A floor robot's two drive wheels share an axle under a small swivelling carrier. This part closes the carrier from below and holds the axle in. Zero is the axle's centre, y along the axle, z up.

- Carrier: its underside lies at z 0; outline 42 mm round with flats at y ±12. Two bosses, 4.8 mm across with 1.85 mm cored holes for 2.3 x 7 mm pan-head tapping screws, end there at x ±12.6.
- Axle: steel, 3 mm, about 160 rpm. The carrier holds the upper half of its bearings, at y ±10 to ±12.
- Axle pinion: 10.95 mm across at most, y -1.5 to -8.9, then a 6 mm thrust collar to y -9.9. The collar's face has a small moulding mark within 4.9 mm.
- Wheel hubs begin at y ±12.15.
- Keep 6 mm above the floor, which is at z -14.
- In a jam the gears press the axle down with 9 N and sideways with 27 N.
- 200,000 a year.

Splitting the bearings at the axle's centre lets the axle drop in with both wheels already on it. The wheels push the axle up into the carrier, so this cap takes only the gears' 9 N and its share of their 27 N sideways, and ABS is enough.

A 1.5 mm plate follows the carrier's outline. Below it a half-round trough covers the pinion. Its inner radius of 5.7 mm clears the teeth by 0.2 mm, and its outer radius of 7.2 mm leaves 6.8 mm above the floor. The trough's ends are 2 mm thick and form the lower half bearings, with 0.15 mm play. A shallow relief, 5.2 mm across, keeps the mark on the pinion's collar from rubbing.

Two collars, 1.2 mm high, slip over the carrier's bosses and line up the bearing halves before the screws go in from below. All shapes open up or down, so a plain two-part mould makes the part.

CAD program (CadQuery, mm):

```python
"""Carrier cap. Here z counts from the floor, so the axle's centre lies at z 14."""

import math
import cadquery as cq

THIN = 1.5  # inner pieces
DRAFT = 1
RUN = 0.15  # play of a running fit
CLEAR = 2.6
SCREW_BOSS = 4.8
WHEEL_D = 28
AXLE_Z = WHEEL_D / 2
AXLE_D = 3
CARRIER_R = 21
CARRIER_W = 24
RELIEF_D, RELIEF_DEEP = 5.2, 0.7  # room in the bearing for the moulding mark on the pinion's collar; deep from the collar's face
CAP_SCREW_X, TROUGH_R = 12.6, 7.2
AXLE_PINION_Z = (1.5, 5.9, 8.9, 9.9)  # hub, toe, heel and collar, from the swivel axis

half = CARRIER_W / 2
down = cq.Plane(origin=(0, 0, AXLE_Z), xDir=(1, 0, 0), normal=(0, 0, -1))


def carrier_plan():
    x = math.sqrt(CARRIER_R**2 - half**2)
    return (
        cq.Sketch()
        .segment((-x, -half), (x, -half))
        .arc((x, -half), (CARRIER_R, 0), (x, half))
        .segment((x, half), (-x, half))
        .arc((-x, half), (-CARRIER_R, 0), (-x, -half))
        .assemble()
        .vertices()
        .fillet(3)
    )


def rod(d, length):
    """A round bar on the axle's line, centred on the swivel axis."""
    return cq.Workplane("XZ", origin=(0, 0, AXLE_Z)).circle(d / 2).extrude(length / 2, both=True)


def trough(r, width):
    """The lower half of a rod, with drafted ends."""
    slab = cq.Workplane(down).rect(20, width).extrude(AXLE_Z - 5, taper=DRAFT)
    return rod(2 * r, width).intersect(slab)


def axle_bore():
    """Both bearings, and the relief behind the pinion's collar."""
    collar = AXLE_PINION_Z[3]
    relief = (
        cq.Workplane("XZ", origin=(0, 0.5 - collar, AXLE_Z))
        .circle(RELIEF_D / 2)
        .extrude(RELIEF_DEEP + 0.5)
    )
    return rod(AXLE_D + RUN, CARRIER_W + 1).union(relief)


cap = (
    cq.Workplane(down)
    .placeSketch(carrier_plan())
    .extrude(THIN, taper=DRAFT)
    .union(trough(TROUGH_R, CARRIER_W))
    .cut(trough(TROUGH_R - THIN, CARRIER_W - 4))
    .cut(axle_bore())
)

# collars that find the carrier's bosses
screws = [(-CAP_SCREW_X, 0), (CAP_SCREW_X, 0)]
collars = (
    cq.Workplane("XY", origin=(0, 0, AXLE_Z))
    .pushPoints(screws)
    .circle((SCREW_BOSS + 2.2) / 2)
    .extrude(1.2)
)
bore = (
    cq.Workplane("XZ")
    .polyline([
        (0, AXLE_Z + 1.2),
        ((SCREW_BOSS + 0.15) / 2 + 0.2, AXLE_Z + 1.2),
        ((SCREW_BOSS + 0.15) / 2, AXLE_Z + 1),
        ((SCREW_BOSS + 0.15) / 2, AXLE_Z),
        (0, AXLE_Z),
    ])
    .close()
    .revolve(360, (0, 0, 0), (0, 1, 0))
)
screw_holes = cq.Workplane(down).pushPoints(screws).circle(CLEAR / 2).extrude(THIN)

cap = cap.union(collars)
for x, y in screws:
    cap = cap.cut(bore.translate((x, y, 0)))
cap = cap.cut(screw_holes)

result = cap
```
